This compound gear takes the drive from a servo motor's pinion and passes it, slowed 3 to 1, to a 32-tooth wheel. It runs on a fixed 0.8 mm pin between a 1.4 mm pad at height 0 and a stop at 2.6 mm; the motor's pinion, 3.6 mm away, has 9 teeth free from 0.9 to 2.8 mm, and the 32-tooth wheel, 4.1 mm away on the other side, lies from 0.2 to 1.0 mm with a 2.36 mm pinion above it. All teeth are module 0.2 and 20 degrees, the motor's shifted by +0.55 with an addendum of 0.85 modules, the driven wheel's by -0.55 with 1.15. Speed is up to 15,000 rpm in grease, the worst torque 2.4 mN m, and the yearly need 100,000.

The driven wheel lies low and the motor's free teeth lie high, so the pinion goes under the wheel. The wheel has 27 teeth for the 3 to 1 step and is 5.64 mm over its tips. That passes the 2.36 mm pinion above the driven wheel with 0.1 mm to spare.

The 9-tooth pinion carries 2.4 / 0.9 = 2.7 N. With a form factor of 0.3 its roots see 2.7 / (0.8 × 0.2 × 0.3) = 56 MPa, too much for damp nylon over a long life. Hardened 42CrMo4 has ample margin.

Wheel and pinion are one metal injection moulding, which needs no fine hob and no joint between them. The bore is reamed to 0.82 mm and runs 2.35 mm along the pin, which keeps the 0.8 mm thick wheel from tilting. A 1.4 mm hub stands 0.2 mm above the wheel, so the hub meets the upper stop and the teeth do not rub.

CAD program (CadQuery, mm):

```python
"""First gear. z = 0 is the wheel's underside, 1.5 mm above the pad, with 0.05 mm of play under the pinion.

PINION_1_Z, WHEEL_1_Z and HUB_1_Z count from the servo's floor, where the pad is at 14.8.
"""

import math
import cadquery as cq

LEAD_IN = 0.1
FINE, COARSE = 0.2, 0.25  # modules
PRESSURE_ANGLE = 20
THINNING = {FINE: 0.015, COARSE: 0.01}  # off each tooth: 0.03 mm of backlash in a fine mesh
TOOTH_DEPTH, ROOT_FILLET = 2.25, 0.3  # in modules, like shifts and addenda
PINION_TEETH = 9
FINE_PINION = dict(module=FINE, teeth=PINION_TEETH, shift=0.55, addendum=0.85)
WHEEL_1 = dict(module=FINE, teeth=27, shift=-0.55, addendum=1.15)
THIN_FACE = 0.8
HUB_D = 1.4
PINION_1_Z, WHEEL_1_Z, HUB_1_Z = 14.85, 16.3, 17.3
PIN_D = 0.8
RUNNING_PLAY = 0.02


def funnel(at, d, z, wider, deep):
    """The lead-in of a bore of diameter d whose mouth looks down at z."""
    return cq.Solid.makeCone(d / 2 + wider, d / 2, deep, cq.Vector(*at, z))


def tip_d(gear):
    return gear["module"] * (gear["teeth"] + 2 * (gear["shift"] + gear["addendum"]))


def root_d(gear):
    return tip_d(gear) - 2 * TOOTH_DEPTH * gear["module"]


def gear_outline(gear, z=0):
    """Involute spur teeth with rounded roots at height z, the first on +x."""
    module, teeth, alpha = gear["module"], gear["teeth"], math.radians(PRESSURE_ANGLE)
    pitch_r, root_r, tip_r = module * teeth / 2, root_d(gear) / 2, tip_d(gear) / 2
    base_r = pitch_r * math.cos(alpha)
    thickness = module * (math.pi / 2 + 2 * gear["shift"] * math.tan(alpha)) - THINNING[module]
    blend = ROOT_FILLET * module
    blend_angle = math.asin(blend / (root_r + blend))

    def half_angle(r):
        rolled = math.acos(min(base_r / r, 1))
        return thickness / (2 * pitch_r) + math.tan(alpha) - alpha - math.tan(rolled) + rolled

    def polar(r, angle):
        return r * math.cos(angle), r * math.sin(angle)

    radii = [base_r + (tip_r - base_r) * share for share in (0, 0.1, 0.3, 0.6, 1)]
    stem_r = (root_r + blend) * math.cos(blend_angle)
    stem_angle = half_angle(base_r)
    foot_angle = stem_angle + blend_angle

    outline = cq.Workplane("XY", origin=(0, 0, z)).moveTo(*polar(root_r, -foot_angle))
    for k in range(teeth):
        turn = k * 2 * math.pi / teeth
        rising = [polar(r, turn - half_angle(r)) for r in radii]
        falling = [polar(r, turn + half_angle(r)) for r in reversed(radii)]
        outline = (
            outline.radiusArc(polar(stem_r, turn - stem_angle), blend)
            .lineTo(*rising[0])
            .spline(rising[1:], includeCurrent=True)
            .threePointArc(polar(tip_r, turn), falling[0])
            .spline(falling[1:], includeCurrent=True)
            .lineTo(*polar(stem_r, turn + stem_angle))
            .radiusArc(polar(root_r, turn + foot_angle), blend)
            .threePointArc(
                polar(root_r, turn + math.pi / teeth),
                polar(root_r, turn + 2 * math.pi / teeth - foot_angle),
            )
        )
    return outline.close()


GEAR_1 = dict(
    wheel=WHEEL_1,
    face=THIN_FACE,
    pinion=FINE_PINION,
    toothed=(PINION_1_Z - WHEEL_1_Z, 0),
    top=HUB_1_Z - WHEEL_1_Z,
    hub_d=HUB_D,
    shaft=PIN_D,
)


def gear_skin(gear):
    """Wheel, pinion and hub in one piece."""
    start, end = gear["toothed"]
    wheel = gear_outline(gear["wheel"]).extrude(gear["face"])
    pinion = gear_outline(gear["pinion"], start).extrude(end - start)
    hub = cq.Workplane("XY").circle(gear["hub_d"] / 2).extrude(gear["top"])
    return wheel.union(pinion).union(hub)


gear = GEAR_1

bore, foot = gear["shaft"] + RUNNING_PLAY, min(gear["toothed"][0], 0)
result = (
    gear_skin(gear)
    .faces(">Z")
    .workplane(origin=(0, 0, 0))
    .hole(bore)
    .cut(funnel((0, 0), bore, foot, LEAD_IN, LEAD_IN))
)
```
